Behind the boom column of our glass lifter stands a bulkhead that carries the counterweight. One part on each side must join the two, so 300 a year.

Set x = 0 at the column's centre line, rearward positive, with heights from the floor.
- Column: 70 mm square, side faces 35 mm off the centre plane.
- Bulkhead: front face at x 105.
- Steering bearing housings, 70 mm diameter, centred at x 70 between column and bulkhead: heights 282 to 323 and 762 to 802. Keep clear of both.
- A bundle of leads crosses from side to side at x 45, between heights 612 and 654.

The boom pulls the column up with 31 kN. Assume that the two parts may have to pass all of it to the bulkhead.

With a plate on each side, column and bulkhead become a closed box, far stiffer than either alone. A flat plate is enough: S355, 8 mm, laser-cut and welded.

It is 105 mm wide, from the column's centre line to the bulkhead. The front third lies flat on the column's side and is welded round its edge; the rear edge butts square against the bulkhead. The height of 385 mm, from 345 to 730 mm above the floor, fills most of the space between the bearing housings and leaves at least 22 mm to each for the torch.

The leads pass through a 50 mm hole centred at x 50 and height 635. Beside it 335 mm of plate remains, so 15.5 kN gives a mean shear of only 6 MPa. Stiffness is what the plate is for. The two front corners are rounded to 10 mm, so the weld runs round them without a stop.

CAD program (OpenSCAD, mm):

```openscad
// Tie plate. x runs rearward from the column's centre line, y up from the plate's lower edge, 345 above the floor.
// BULKHEAD_X and PIVOT are measured from the floor under the front axle; the column's centre line is at PIVOT[0].

$fn = 96;

BULKHEAD_X = 932;
BULKHEAD_T = 8;
PIVOT = [827, 1140];

WIDTH = BULKHEAD_X - PIVOT[0];
HEIGHT = 385;
CORNER_R = 10;
eps = 0.01;

// A plate with its two corners at x = 0 rounded.
module plate_profile() {
    hull() {
        for (y = [CORNER_R, HEIGHT - CORNER_R])
            translate([CORNER_R, y]) circle(CORNER_R);
        translate([CORNER_R, 0]) square([WIDTH - CORNER_R, HEIGHT]);
    }
}

module tie_plate() {
    difference() {
        linear_extrude(BULKHEAD_T) plate_profile();
        translate([50, 290, -eps]) cylinder(d = 50, h = BULKHEAD_T + 2 * eps);  // cable way
    }
}

tie_plate();
```
